A robot's front caster is bolted under a bent steel sheet, 4 mm thick and 270 mm wide, whose floor runs forward from an upright web; the corner between them has a 4 mm inner radius and needs stiffening on both sides of the caster, 4,000 pieces a year. When the robot reverses, the caster pushes up with as much as 1 kN, 99 mm ahead of the web. Measured from that inner corner, each piece has a gap from 61 to 69 mm off the centreline, a sliding bumper plate comes back to 99 mm ahead, a cover lies 110 mm above the floor, and braces behind the web begin 70 mm up.

The push makes 99 N·m at the web. The bare sheet has a section modulus of 270 x 4² / 6 = 720 mm³, so it would see 138 MPa and give by over 3 mm at the caster: 1 mm as the floor bends, and 2.3 mm as the 70 mm of web below the braces bends and tilts it. Two upright plates, 4 mm thick and 102 mm high at the web, bring 13,900 mm³ and cut that to 7 MPa.

Each is a flat laser-cut piece of S235, welded along both edges. It runs 96 mm forward, 3 mm short of the bumper plate at full stroke. Its 102 mm height overlaps the braces behind the web by 32 mm, so the moment passes straight on to them. The inner corner is cut off by 6 mm to clear the bend, and the front slopes down because the moment falls towards the caster.

The part in build123d (millimetres):

```python
"""Nose gusset. The sheet's inner corner lies at y = -276, z = 132, and forward is -y; x = 0 is a face of the plate, not the robot's centreline."""

from build123d import *

NOSE_BACK = -276
PLATE = 4
NOSE_Z = 128
ADD = Mode.ADD
X, Y, Z = Vector(1, 0, 0), Vector(0, 1, 0), Vector(0, 0, 1)
WAYS = {"x": X, "y": Y, "z": Z}


def across(axis, at):
    """The sketch plane square to an axis; its coordinates are (y, z), (x, z) or (x, y)."""
    return {"x": Plane.YZ.offset(at), "y": Plane.XZ.offset(-at), "z": Plane.XY.offset(at)}[axis]


def outline(corners):
    """A sketch of a polygon of (u, v) or (u, v, corner radius)."""
    with BuildSketch() as sketch:
        Polygon(*[c[:2] for c in corners], align=None)
        for u, v, radius in [c for c in corners if len(c) > 2 and c[2]]:
            fillet(sketch.vertices().sort_by_distance((u, v, 0))[0], radius)
    return sketch.face()


def slab(axis, start, end, corners, mode=ADD):
    """Sketches an outline across an axis and extrudes it from start to end."""
    return extrude(across(axis, start) * outline(corners), amount=end - start, dir=WAYS[axis], mode=mode)


low = NOSE_Z + PLATE
with BuildPart() as gusset:
    slab("x", 0, PLATE, [(-372, low), (NOSE_BACK - 6, low), (NOSE_BACK, low + 6), (NOSE_BACK, 234), (-296, 234, 6), (-372, low + 12, 6)])

result = gusset.part
```
